In a drone's camera gimbal this bracket hangs from the yaw motor and carries the roll motor behind the camera. 50,000 a year.

Datum: gimbal centre; y rearward, z up, in mm.

- Yaw rotor: vertical axis at y = 7.9, 9.8 across, lower face at z = 13.7, two M1.2 holes at x = ±2.4. A fixed base begins at z = 16.8.
- Roll stator: axis along y through the datum, 10.4 across, rear face at y = 12.9, two M1.2 holes at x = ±3.6. Its flat lead, with a plug 3 x 1.2, leaves rearward at z = 3.4.
- Roll yoke: rolls 35 degrees each way; its back reaches y = 10.6. Its crossbar spans y = 7.6 to 10; its edges slope from 4.7 above and below the axis at the front to 4.1 at the back, and are at 4.4 at y = 8.8. Stop it just past its range.
- Yaw: 20 degrees each way. Fixed pins, 1.6 across, stand at x = ±2.5, y = 16.3, down to z = 14.7; use them as stops.
- Load: 0.5 N at the datum.

The load is slight, 0.5 N × 14 mm = 7 N mm. What counts is that the two motor axes stay square and nothing shakes, so the bracket is one stiff moulding in PA6-GF30 with both motor seats formed in the mould.

Each seat centres its motor with 0.06 mm of play and ends in a shoulder: 9.86 mm wide on top for the yaw rotor, 10.46 mm for the roll stator. Floors of about 1 mm take the short M1.2 screws. A slot of 3.2 by 1.4 mm in the roll seat's floor passes the lead's plug edgewise. The slot's own corners are rounded to only 0.2 mm, since at 0.5 mm they would foul those of a square-cornered plug by 0.07 mm.

Between the seats runs a plate 3 mm thick and 9.4 mm wide. Its front is at y = 10.9, so it clears the yoke by 0.3 mm.

The stops need no extra pieces. The back is flat, 6 mm behind the yaw axis, and meets a fixed pin at 22.5 degrees. A lug 3.5 mm wide above the roll seat reaches over the yoke's crossbar as far as y = 8.8 and meets it at 37.5 degrees.

The model, in build123d:

```python
"""Yaw arm, in the drone's coordinates: the brief's datum, the gimbal centre, lies at (0, -14.4, 26.5)."""

import math
from build123d import *

DRAFT = 1.0
PILOT_PLAY = 0.06
GIMBAL_CENTRE = (0, -14.4, 26.5)
YAW_Y, YAW_DRUM, YAW_FLOOR, DRUM_D = -6.5, (39.05, 43), 40.2, 13
GIMBAL_MOTOR_D, GIMBAL_ROTOR_D, GIMBAL_MOTOR_H = 10.4, 9.8, 4.2
STATOR_HOLES = [(3.6, 0), (-3.6, 0)]
ROTOR_HOLES = [(2.4, 0), (-2.4, 0)]
GIMBAL_CLEAR = 1.3
RIBBON_SLOT = (1.6, 0.7)
ROLL_RANGE = 35
OVERRUN = 2.5
RING_D = 12.6
YOKE_BAR = (7.6, 10)
ROLL_FACE = 8.7
YAW_ARM_BACK = GIMBAL_CENTRE[1] + ROLL_FACE + GIMBAL_MOTOR_H + 1
FACING = Plane.XZ.location  # outlines in x, z; heights run forward


def cut(*tools):
    add(list(tools), mode=Mode.SUBTRACT)


def keep(tool):
    add(tool, mode=Mode.INTERSECT)


def outline(points, z=0.0, inset=0.0, r=0.0):
    """A polygon at height z, moved inward by inset, with its corners rounded to r."""
    corners = [Vector(x, y) for x, y in points]
    turn = math.copysign(1, sum(a.cross(b).Z for a, b in zip(corners, corners[1:] + corners[:1])))
    moved = []
    for a, b, c in zip(corners[-1:] + corners[:-1], corners, corners[1:] + corners[:1]):
        n, m = (Vector(0, 0, turn).cross(way).normalized() for way in (b - a, c - b))
        moved.append(b + (n + m) * (inset / (1 + n.dot(m))))
    face = Face(Wire.make_polygon(moved))
    return (face.fillet_2d(r, face.vertices()) if r else face).outer_wire().translate((0, 0, z))


def prism(points, z0, z1, draft=0.0, r=0.0, at=Location(), inset=0.0):
    """An outline extruded from z0 to z1; it narrows on the way by its draft."""
    first = outline(points, z0, inset, r)
    if not draft:
        return at * Solid.extrude(Face(first), Vector(0, 0, z1 - z0))
    lean = abs(z1 - z0) * math.tan(math.radians(draft))
    lofted = Solid.make_loft([first, outline(points, z1, inset + lean, r and max(r - lean, 0.2))], ruled=True)
    return at * Solid(Shell([Face(face.outer_wire()) if face.is_planar else face for face in lofted.faces()]))


def oblong(x0, x1, y0, y1):
    return [(x0, y0), (x1, y0), (x1, y1), (x0, y1)]


def block(x0, x1, y0, y1, z0, z1, draft=0.0, r=0.0, at=Location()):
    return prism(oblong(x0, x1, y0, y1), z0, z1, draft, r, at)


def post(xy, d, z0, z1, draft=0.0, at=Location()):
    """A round boss or hole, d across at z0; it narrows toward z1 by its draft."""
    plane, h = Plane((*xy, z0), (1, 0, 0), (0, 0, z1 - z0)), abs(z1 - z0)
    return at * (Solid.make_cone(d / 2, d / 2 - h * math.tan(math.radians(draft)), h, plane) if draft else Solid.make_cylinder(d / 2, h, plane))


def turned(profile, at=Location(), start=0.0, angle=360.0):
    """An (r, z) profile revolved about Z."""
    return at * Rot(0, 0, start) * Solid.revolve(Face(Wire.make_polygon([(r, 0, z) for r, z in profile])), angle, Axis.Z)


def seat(d, z0, z1, at=Location()):
    """A round seat from its mouth at z0 to its shoulder at z1, with a lead-in."""
    way = math.copysign(1, z1 - z0)
    return turned([(0, z0 - way * 0.1), (d / 2 + 0.3, z0 - way * 0.1), (d / 2, z0 + way * 0.3), (d / 2, z1), (0, z1)], at)


_, y, z = GIMBAL_CENTRE
back, r, (low, top), (wide, deep) = YAW_ARM_BACK, DRUM_D / 2, YAW_DRUM, RIBBON_SLOT
turn, under, bar = math.radians(ROLL_RANGE + OVERRUN), RING_D / 2 + 0.6, 4.4
lug = (under * math.cos(turn) - bar) / math.sin(turn)
with BuildPart() as arm:
    with BuildSketch(Plane.XY.offset(low - 1)):
        with BuildLine():
            Polyline((-r, YAW_Y), (-r - 0.1, back), (r + 0.1, back), (r, YAW_Y))
            ThreePointArc((r, YAW_Y), (0, YAW_Y - r), (-r, YAW_Y))
        make_face()
    extrude(amount=top - low + 1)
    keep(block(-10, 10, low, 50, -back, -back + 15, 0.8, at=FACING))
    add([block(-4.7, 4.7, z, low + 1, -back, -back + 3, DRAFT, at=FACING), post((0, z), RING_D, -back, -back + 3, DRAFT, FACING)])
    add(block(-lug, lug, z + under, z + under + 1.6, -y - YOKE_BAR[0] - 1.2, -back + 2.5, -DRAFT, at=FACING))  # the yoke's bar meets this stop
    cut(seat(GIMBAL_ROTOR_D + PILOT_PLAY, top, YAW_FLOOR, Pos(0, YAW_Y)), seat(GIMBAL_MOTOR_D + PILOT_PLAY, -back + 3, -back + 1, Pos(0, 0, z) * FACING))
    cut(*(post((u, YAW_Y), GIMBAL_CLEAR, low - 1, top) for u, _ in ROTOR_HOLES), *(post((u, z), GIMBAL_CLEAR, -back - 1, -back + 2, at=FACING) for u, _ in STATOR_HOLES))
    cut(block(-wide, wide, z + 3.4 - deep, z + 3.4 + deep, -back - 1, -back + 2, r=0.2, at=FACING))  # for the roll motor's lead, whose plug may have square corners

result = arm.part
```
